- Closes the rear of a welding robot's base and carries every socket through which the robot is supplied.
- Datum: centre of the opening, x to the left seen from outside, y up. The opening is 172 wide and 106 high, in a cast frame with six M5 threads at x ±92, y 0 and ±33.
- Two main sockets at (2, 0) and (62, 0): bodies 34 × 64 pass through, four M4 screws each at ±16, ±41.5.
- Feeder socket at (−45, 24) and welding socket at (−66, −22): bodies 24 across, four M4 each at ±13, ±13.
- Gas inlet at (−36, −26) and grease outlet at (−75, 26): M12 bulkhead fittings.
- Two M4 earth screws from inside, at (−45, −46) and (−27, −46).
- The inside is hard to reach once the plate is on.
- Plugs are pulled by hand. Dusty welding shop. 900 a year.

With the plate on, a nut behind a socket's screw would be hard to hold. So the plate itself carries the threads: eighteen M4, tapped through 4 mm of DC01, which gives 4 / 0.7 = 5.7 turns each.

A laser cuts the outline, both 36 × 66 windows, the 25 mm holes for the round sockets and the 12.5 mm holes for the fittings in one pass. A jig then guides drill and tap. A change of socket costs only a new cutting file and jig.

The plate measures 198 × 125, so it laps the opening by 13 at the sides and at least 9 above and below. Its six fixing holes are 5.5. The windows leave 1 mm round each socket body, and the web between them is 24 wide. Zinc plating, not paint, keeps the earth screws' seats conductive.

The laser leaves the rim's edges sharp, and hands pass them on their way to the plugs. So both are broken by 0.3 after cutting, before the plate is zinc plated.

The part in CadQuery (millimetres):

```python
"""Connector plate. The origin is the centre of the opening, on the frame's face; x is the brief's, but y runs down and z out of the base."""

import cadquery as cq


def grid_of(us, vs):
    return [(u, v) for u in us for v in vs]


BREAK = 0.3  # chamfer on a cut edge that a hand meets
CLEAR = {3: 3.4, 4: 4.5, 5: 5.5, 6: 6.6, 8: 9, 10: 11, 12: 13.5}
PANEL_T = 4
PANEL_SCREWS = grid_of((-92, 92), (-33, 0, 33))
MAIN_SOCKETS, MAIN_SOCKET_SCREWS = [(2, 0), (62, 0)], grid_of((-16, 16), (-41.5, 41.5))  # heavy-duty housings of size 10B: holes 32 x 83, hoods 57 over their levers
FEEDER_SOCKET, WELD_SOCKET, GAS_INLET, GREASE_OUTLET, PANEL_EARTHS = (-45, -24), (-66, 22), (-36, 26), (-75, -26), [(-45, 46), (-27, 46)]


def shifted(spots, *centres):
    return [(x + u, y + v) for u, v in centres for x, y in spots]


ROUND_SOCKET_SCREWS = grid_of((-13, 13), (-13, 13))
SOCKET_SCREWS = shifted(MAIN_SOCKET_SCREWS, *MAIN_SOCKETS) + shifted(ROUND_SOCKET_SCREWS, FEEDER_SOCKET, WELD_SOCKET)

windows = (
    cq.Workplane("XY")
    .pushPoints(MAIN_SOCKETS)
    .rect(36, 66)
    .extrude(PANEL_T)
    .edges("|Z")
    .fillet(3)
)

result = (
    cq.Workplane("XY", origin=(-99, -62, 0))
    .box(198, 125, PANEL_T, centered=False)
    .edges("|Z")
    .fillet(6)
    .faces("|Z")
    .edges()
    .chamfer(BREAK)  # the rim, on both faces
    .cut(windows)
    .faces(">Z")
    .workplane(origin=(0, 0, PANEL_T))
    .pushPoints(PANEL_SCREWS)
    .hole(CLEAR[5])
    .pushPoints([FEEDER_SOCKET, WELD_SOCKET])
    .hole(25)
    .pushPoints([GAS_INLET, GREASE_OUTLET])
    .hole(12.5)
    .pushPoints(SOCKET_SCREWS + PANEL_EARTHS)
    .hole(4)
)
```
